This small pin holds a spring-loaded table leaf down when stored and carries it when raised. There are four to a table, so 40,000 a year.

It is fixed in a 7.1 mm hole in a 2 mm mild steel tab. Measure from the tab's outer face. A 2.5 mm thick steel carrier slides past, occupying 2.5 to 5.0 mm from that face. Stored, the carrier's lower edge runs 5.0 mm above the pin's centre line. Raised, a finger of the carrier lies 5.1 mm below it. In between, the pin climbs a ramp, greased.

A rail's lip passes 6.4 mm from the tab's face, so nothing may reach that far. Behind the tab there is free space.

Someone leaning on a corner of the leaf can put 1,000 N on a single pin. It must never work loose.

Carrier edge and finger call for a 10 mm diameter, which leaves 0.1 mm of play on the finger. The pin is 5.6 mm long: it spans the carrier's full thickness and stays 0.8 mm off the rail. A 0.4 mm chamfer at the tip begins beyond the carrier, so no bearing width is lost.

A 7 mm tail passes through the tab and is upset behind it to a head 10.5 mm across and 1.4 mm high. The step from 10 to 7 mm is the shoulder that seats on the tab. With 1,000 N acting 3.75 mm out, the tail sees 3,750 / 33.7 mm³ = 111 MPa.

Cold heading suits 40,000 a year and wastes almost no steel. C10C is soft enough to head and then to rivet cold. Zinc plating keeps it from rusting under the grease.

The part in OpenSCAD (millimetres):

```openscad
// Lift pin. As set: the pin stands on z = 0 and its tail is upset behind the tab.

$fn = 96;

BRACKET_T = 2;
PIN_D = 10;
PIN_L = 5.6;
PIN_TAIL = 7;
PIN_EDGE = 0.4;
// the pin's set end, in tail diameters
UPSET_D = 1.5;
UPSET_H = 0.2;

module lift_pin() {
    upset_r = UPSET_D * PIN_TAIL / 2;
    upset_z = -BRACKET_T - UPSET_H * PIN_TAIL;

    rotate_extrude()
        polygon([
            // upset
            [0, upset_z],
            [upset_r, upset_z],
            [upset_r, -BRACKET_T],
            // tail
            [PIN_TAIL / 2, -BRACKET_T],
            [PIN_TAIL / 2, 0],
            // pin
            [PIN_D / 2, 0],
            [PIN_D / 2, PIN_L - PIN_EDGE],
            [PIN_D / 2 - PIN_EDGE, PIN_L],
            [0, PIN_L]
        ]);
}

lift_pin();
```
